A steerable satellite dish in a drone's nose turns on a vertical axis, and this plate is the base of everything that turns. Two upright cheeks stand on it, 8 mm thick, centred 62 mm to each side of the axis. Each has M4 threads at 6 mm ahead and 90 mm behind. From below come a spindle with four M3 on a 24 mm circle and a belt pulley with three M3 on a 48 mm circle. Leads rise through the middle in a grommet for a 12 mm hole. The head weighs about 2 kg and sees 3.8 g. A fixed drive pinion stands under the plate, 65 mm from the axis, and its shaft ends 1 mm below it. The plate turns endlessly at 60°/s. Output is 60 a year.

The pinion decides how the cheeks are fixed. Their front screws circle at 62 mm, right over it, with 1 mm of room, so no head may stand out below. I use countersunk M4 screws from underneath, flush in the plate.

That sets the thickness too. A 9 mm countersink is over 2 mm deep, and 6 mm of aluminium leaves enough under the head. Bending is slight: half of 75 N at 45 mm from the spindle, on a section 80 mm wide, gives about 3.5 MPa.

The plate is flat 6061-T6, cut by laser, then countersunk and anodised. Its outline is rounded ahead of the axis and reaches back on both sides to carry the full length of the cheeks. A window of 48 × 70 mm between them saves about 50 g. The seven M3 screws for spindle and pulley go in from above, through plain 3.4 mm holes, so the drive can be fitted before the cheeks are in the way.

CAD program (CadQuery, mm):

```python
"""Turntable. The origin lies on the vertical axis, 51 mm below the plate's underside; x runs to the rear and z up."""

import cadquery as cq

COUNTERSINK = 9
TABLE_Z = 51
TABLE_T = 6
SPINDLE_PCD = 24
PULLEY_PCD = 48
TABLE_HOLE = 12
YOKE_Y = 58
YOKE_T = 8
YOKE_SCREW_XS = (-6, 90)


def rounded(points):
    """A sketch through (x, y, corner radius)."""
    corners = [p[:2] for p in points]
    shape = cq.Sketch().polygon(corners + corners[:1])
    for x, y, radius in points:
        shape = shape.reset().vertices(cq.selectors.NearestToPointSelector((x, y, 0))).fillet(radius)
    return shape.reset()


YOKE_SCREWS = [(x, s * (YOKE_Y + YOKE_T / 2)) for x in YOKE_SCREW_XS for s in (1, -1)]

half = [(-22, 30, 20), (-22, YOKE_Y + YOKE_T + 2, 6), (60, YOKE_Y + YOKE_T + 6, 40), (114, 98, 10), (114, 50, 10), (100, 36, 10)]
outline = rounded([(-44, 0, 36)] + [(x, -y, r) for x, y, r in half] + half[::-1])
window = (
    cq.Workplane("XY", origin=(64, 0, TABLE_Z))
    .rect(48, 70)
    .extrude(TABLE_T)
    .edges("|Z")
    .fillet(12)
)

table = (
    cq.Workplane("XY", origin=(0, 0, TABLE_Z))
    .placeSketch(outline)
    .extrude(TABLE_T)
    .cut(window)
    .faces(">Z")
    .workplane(origin=(0, 0, 0))
    .hole(TABLE_HOLE)
    .polarArray(SPINDLE_PCD / 2, 45, 360, 4)
    .hole(3.4)
    .polarArray(PULLEY_PCD / 2, 0, 360, 3)
    .hole(3.4)
    .faces("<Z")
    .workplane(origin=(0, 0, 0))
    .pushPoints(YOKE_SCREWS)
    .cskHole(4.5, COUNTERSINK, 90)
)

result = table
```
